- The hinge pin on which a glass lifter's frame tilts by 90° under the bar it hangs from.
- Datum: middle of the pin; x along it.
- Outside: two steel cheeks, 7.94 mm thick, with inner faces at x ±31.75 and reamed 20 mm holes.
- Inside: a block on two dry, PTFE-lined bushes of 20 mm bore, with barrels from x ±13 to ±28.
- Load across the pin: 11.5 kN with the rated pane held upright, 23 kN in the proof test.
- It must come out for service with hand tools, and mustn't creep out sideways.
- Rain and dust, no grease; 200 a year.

Each end carries half the load, with 15.2 mm from the middle of a bush to the middle of a cheek. That is 5.75 kN x 15.2 mm = 87 N m, or 112 MPa in a 20 mm pin and 225 in the proof test. 42CrMo4 takes this easily.

I turn the ends and grind the pin to 19.94 mm. Zinc brings it up a little and leaves about 0.04 mm of play in the 20 mm holes.

A groove just outside each cheek, 1.5 mm wide and 16 mm across at its bottom, takes a spring clip that comes off by hand. The grooves lie beyond the loaded length, so they don't weaken it. Another 5 mm of pin outside each groove gives the clip its hold, which makes 92.4 mm in all. The ends are chamfered by 1 mm to enter the bushes without cutting their lining.

CAD program (OpenSCAD, mm):

```openscad
// Tilt pin, drawn about its middle; the brief's x is z here.

$fn = 96;

SIDES = [1, -1];
PLATE_8 = 7.94;
TUBE = 63.5;
TILT_PIN = 20;
TILT_PLAY = 0.06;  // as ground; the pin's zinc leaves 0.04
CHEEK_X = TUBE / 2 + PLATE_8;
clip_groove = 16;
clip_slot = 1.5;
clip_end = 5;
TILT_GROOVE_AT = CHEEK_X;
d = TILT_PIN - TILT_PLAY;
groove_at = TILT_GROOVE_AT;
half_length = groove_at + clip_slot + clip_end;
chamfer = 1;

module pin() {
    rotate_extrude()
        difference() {
            polygon([
                [0, -half_length],
                [d / 2 - chamfer, -half_length],
                [d / 2, -half_length + chamfer],
                [d / 2, half_length - chamfer],
                [d / 2 - chamfer, half_length],
                [0, half_length]
            ]);
            for (s = SIDES)
                translate([d / 2, s * (groove_at + clip_slot / 2)])
                    square([d - clip_groove, clip_slot], center = true);
        }
}

pin();
```
